A robot's middle module slides along two rails and needs a hard end to its travel, while other modules must pass the same spot. Take the stop face as y = 0 and the underside of the rail's ledge as z = 0.

- Ledge: aluminium, 3 mm thick and 6.2 mm wide. It has an M3 thread at y = 9 and a 3.2 mm hole at y = 19.
- The lug that strikes the face is 3.6 mm wide, 0.4 mm off the ledge's centreline, and reaches from z = -10 up to z = -6.
- Passing modules have flat shoulders at z = -10; nothing may touch them, screw heads included.
- On the side to which the lug is offset, the modules' sliders pass 0.5 mm from the ledge's edge, or 0.1 mm with all their side play taken up. Nothing may stick out there.
- Load: the stalled drive and the weight on a slope, 189 N together, possibly all on one block.
- Dust, -10 to 50 °C. Four per robot, 6,000 a year.

There are 10 mm between ledge and shoulders, and a pan head takes 2.4 mm of them. So the body is 6.6 mm deep, and only a 5 mm long nose goes down to 9 mm. Nose and screw head both end 1 mm above the shoulders, and the nose still covers 3 mm of the lug's height.

I mould it in acetal, which is tough under blows. It is parted on the face that lies against the rail.

The M3 screw clamps, and keeps the block from tipping: the blow lands about 7.5 mm below the ledge, which pulls on the screw with some 110 N, little for an M3. A 3 mm peg at the tail has less play in its hole than the screw has in its own, so the peg meets the blow first: 189 N on 7 mm² is 27 MPa in shear, which acetal bears. The 24 mm length keeps peg and screw 10 mm apart. Their play, 0.1 and 0.2 mm to each side, still lets the block turn by 1.7° until the screw is tight, and its nose would then stand 0.5 mm out, in the way of the sliders. So the block must be held flush with the ledge's edge while the screw is tightened.

Two cores, 2 mm wide, one from above in the nose and one from below in the tail, thin the 6.2 mm section against sink marks. The nose's core ends 4.2 mm down, so the 4.8 mm below it stay solid and may still sink or hold a void; the blow shears the nose there with only 6 MPa.

The model, in CadQuery:

```python
"""Stop block. Hangs under the rail's ledge, where other modules pass it; its face stands on y = 0, and its peg takes the blow.

Heights are the robot's: the underside of the ledge, z = 0 in the brief, is z = 76 here. x = 0 is the ledge's centreline.
"""

import math
import cadquery as cq

DRAFT = 1.0
FINE_DRAFT = 0.6  # on all but the cores
CLEAR = 3.4  # hole that passes a 2.9 or M3 screw
RAIL_LOW = 76
TRAY_LIP_H = 3
BLOCK_W, BLOCK_L, BLOCK_T, BLOCK_NOSE, BLOCK_SCREW, BLOCK_PEG, BLOCK_PEG_D = 6.2, 24, 6.6, 5, 9, 19, 3
BLOCK_CORES, BLOCK_CORE_W, BLOCK_CORE_H = ((3.9, 3), (17.5, 9)), 2, 4.2  # middle and length of the cores in its nose and tail
SHOULDER = 66


def tan(degrees):
    return math.tan(math.radians(degrees))


def level(y, z):
    """A workplane at height z, centred on y."""
    return cq.Workplane("XY", origin=(0, y, z))


def turned(y, z, points):
    """A round boss or hole that stands at y from height z; its profile is listed as (radius, height)."""
    return cq.Workplane("XZ", origin=(0, y, z)).polyline(points).close().revolve(360, (0, 0), (0, 1))


foot, low = RAIL_LOW - BLOCK_T, SHOULDER + 1

stop = level(BLOCK_L / 2, RAIL_LOW).rect(BLOCK_W, BLOCK_L).extrude(foot - RAIL_LOW, taper=FINE_DRAFT)
nose = level(BLOCK_NOSE / 2, RAIL_LOW).rect(BLOCK_W, BLOCK_NOSE).extrude(low - RAIL_LOW, taper=FINE_DRAFT)
stop = stop.union(nose)
stop = stop.edges("|X").edges(cq.selectors.NearestToPointSelector((0, BLOCK_NOSE, foot))).fillet(1)

peg_r, peg_h, bevel = BLOCK_PEG_D / 2, TRAY_LIP_H - 0.4, 0.4
stop = stop.union(turned(BLOCK_PEG, RAIL_LOW, [
    (0, 0),
    (peg_r, 0),
    (peg_r - (peg_h - bevel) * tan(FINE_DRAFT), peg_h - bevel),
    (peg_r - peg_h * tan(FINE_DRAFT) - bevel, peg_h),
    (0, peg_h),
]))

hole_r = CLEAR / 2
stop = stop.cut(turned(BLOCK_SCREW, foot, [
    (0, 0),
    (hole_r, 0),
    (hole_r + BLOCK_T * tan(FINE_DRAFT), BLOCK_T),
    (0, BLOCK_T),
]))

for (y, long), mouth, inward in zip(BLOCK_CORES, (RAIL_LOW, foot), (-1, 1)):
    core = cq.Sketch().rect(BLOCK_CORE_W, long).vertices().fillet(0.8)
    stop = stop.cut(level(y, mouth).placeSketch(core).extrude(inward * BLOCK_CORE_H, taper=DRAFT))

result = stop
```
